- Carrying handle on the front of a small case, which is carried with that face up.
- Datum: pivot line, 10.5 mm out from the case's face.
- Two brackets 106 mm apart between centres, each with a 12.5 mm gap and a 2 mm pin.
- It hangs flat when idle. A latch up to 22 mm wide and 8.5 mm high lies midway and reaches 16.5 mm below the pivots; a finger must get to it.
- The table is 56 mm below the pivots.
- A separate domed cover closes the grip's front. Its locating tongue is a 113.8 x 15.8 mm slot shape, 1.5 mm deep.
- Load: 81 N, three times the case's weight.
- Room for four fingers; no sharp edges.
- Colour matched to the case each season. 200,000 a year.

Colour in the material and a hollow grip both point to injection-moulded ABS. The piece is a flat U, 9 mm thick, parted on its middle plane, with side pins for the 2.2 mm pivot holes.

The arms are 12 mm wide, which leaves 0.5 mm of play in the brackets. The grip is 20 mm high and ends 43 mm below the pivots, clear of the table. The opening is 94 mm wide and 23 mm deep. The latch stays 6.5 mm above the grip, and in carrying the fingers have about 33 mm to the case, or 25 mm over the latch.

A solid grip would sink as it cooled. I core it from the front to 2 mm walls, leaving a 114 x 16 mm recess for the cover's tongue, and core the arms from the back. Between the recess and each arm's core the wall is only about 1.3 mm. As a beam on two pivots, the open channel sees 81 x 106 / 4 = 2,150 N·mm, about 6 MPa. The ends are rounded about the pivots so they can turn near the case.

Square edges round the front and back faces would miss "no sharp edges", as the fingers bear on the one behind the grip. So the edges round the outside and along the opening have a 1 mm radius, front and back, which runs on round the pivot ends. On the grip's front this alone would leave a gap of 0.35 mm under the cover's edge. A flat seat of the cover's own outline, 117.4 x 19.4 mm, fills it to within 0.05 mm.

The part in FreeCAD (millimetres):

```python
"""Handle."""

import math

import FreeCAD as App
import Part
from FreeCAD import Vector

HANDLE_Y = 53
HANDLE_REACH = 43
HANDLE_W = 12
HANDLE_T = 9
GRIP_H = 20
PIVOT_D = 2
PLAY = 0.2
PLASTIC = 2
DRAFT = 1
EDGE_R = 1
COVER_INSET = 0.3  # from the grip's outline to the cover's
SEAT_LOW = 0.05  # keeps the seat's top out of the front face's plane

GRIP_L, GRIP_Y = 2 * HANDLE_Y + HANDLE_W, GRIP_H / 2 - HANDLE_REACH

half = HANDLE_T / 2
outer_x = GRIP_L / 2
inner_x = outer_x - HANDLE_W
inner_y = GRIP_H - HANDLE_REACH
inner_r = 5


def outline(arcs, z):
    """Closed wire of arcs (x, y, radius, start, end) joined by lines; radius 0 is a sharp corner."""
    points = [
        [
            Vector(x + r * math.cos(math.radians(a)), y + r * math.sin(math.radians(a)), z)
            for a in (start, (start + end) / 2, end)
        ]
        for x, y, r, start, end in arcs
    ]
    edges = []
    for (first, middle, last), following in zip(points, points[1:] + points[:1]):
        if not first.isEqual(last, 1e-6):
            edges.append(Part.Arc(first, middle, last).toShape())
        edges.append(Part.LineSegment(last, following[0]).toShape())
    return Part.Wire(edges)


def handle_section(z):
    """Outline of the handle, drafted, at height z."""
    inset = z * math.tan(math.radians(DRAFT))
    outer_r = GRIP_H / 2
    return outline(
        [
            (-outer_x + outer_r, GRIP_Y, outer_r - inset, 180, 270),
            (outer_x - outer_r, GRIP_Y, outer_r - inset, 270, 360),
            (outer_x - inset, HANDLE_T, 0, 0, 0),
            (inner_x + inset, HANDLE_T, 0, 0, 0),
            (inner_x - inner_r, inner_y + inner_r, inner_r + inset, 0, -90),
            (-inner_x + inner_r, inner_y + inner_r, inner_r + inset, -90, -180),
            (-inner_x - inset, HANDLE_T, 0, 0, 0),
            (-outer_x + inset, HANDLE_T, 0, 0, 0),
        ],
        z,
    )


def grip_slot(inset):
    """Arcs of the grip's outline, moved in by inset."""
    x, r = outer_x - GRIP_H / 2, GRIP_H / 2 - inset
    return [(x, GRIP_Y, r, -90, 90), (-x, GRIP_Y, r, 90, 270)]


def drafted(arcs, z, height):
    """Solid on a rounded outline at z, narrowing over the height."""
    inset = abs(height) * math.tan(math.radians(DRAFT))
    narrow = [(x, y, r - inset, start, end) for x, y, r, start, end in arcs]
    return Part.makeLoft([outline(arcs, z), outline(narrow, z + height)], True, True)


# front half; the back mirrors it
handle = Part.makeLoft([handle_section(0), handle_section(half)], True, True)

# round ends at the pivots
corners = [
    Vector(-GRIP_L, 0, half),
    Vector(-GRIP_L, HANDLE_T, half),
    Vector(-GRIP_L, HANDLE_T, -half),
    Vector(-GRIP_L, 0, -half),
]
end_arc = Part.Arc(corners[3], Vector(-GRIP_L, half, 0), corners[0]).toShape()
end_wire = Part.Wire(Part.makePolygon(corners).Edges + [end_arc])
ends = Part.Face(end_wire).extrude(Vector(2 * GRIP_L, 0, 0))
handle = handle.cut(ends)

# rounded edges: from the arms they run on round the grip, the opening and the ends
arm_edges = [
    e for e in handle.Edges
    if e.BoundBox.ZMin > half - 0.01 and e.BoundBox.XLength < 0.01
]
handle = handle.makeFillet(EDGE_R, arm_edges)
handle = handle.fuse(handle.mirror(Vector(0, 0, 0), Vector(0, 0, 1))).removeSplitter()

# seat under the edge of the grip's cover
seat = Part.Face(outline(grip_slot(COVER_INSET), half - EDGE_R)).extrude(
    Vector(0, 0, EDGE_R - SEAT_LOW)
)
handle = handle.fuse(seat).removeSplitter()

# hollow under the grip's cover
hollow = drafted(grip_slot(PLASTIC), half, PLASTIC - HANDLE_T)
handle = handle.cut(hollow)

# cored arms
core_r = 1.5
core_x = HANDLE_W / 2 - PLASTIC - core_r
core_y = 21 / 2 - core_r
for x in (-HANDLE_Y, HANDLE_Y):
    core = [
        (x + core_x, -13.5 + core_y, core_r, 0, 90),
        (x - core_x, -13.5 + core_y, core_r, 90, 180),
        (x - core_x, -13.5 - core_y, core_r, 180, 270),
        (x + core_x, -13.5 - core_y, core_r, 270, 360),
    ]
    handle = handle.cut(drafted(core, -half, HANDLE_T - PLASTIC))

pivot = Part.makeCylinder(
    (PIVOT_D + PLAY) / 2, 2 * GRIP_L, Vector(-GRIP_L, 0, 0), Vector(1, 0, 0)
)
result = handle.cut(pivot).removeSplitter()
Part.show(result)
```
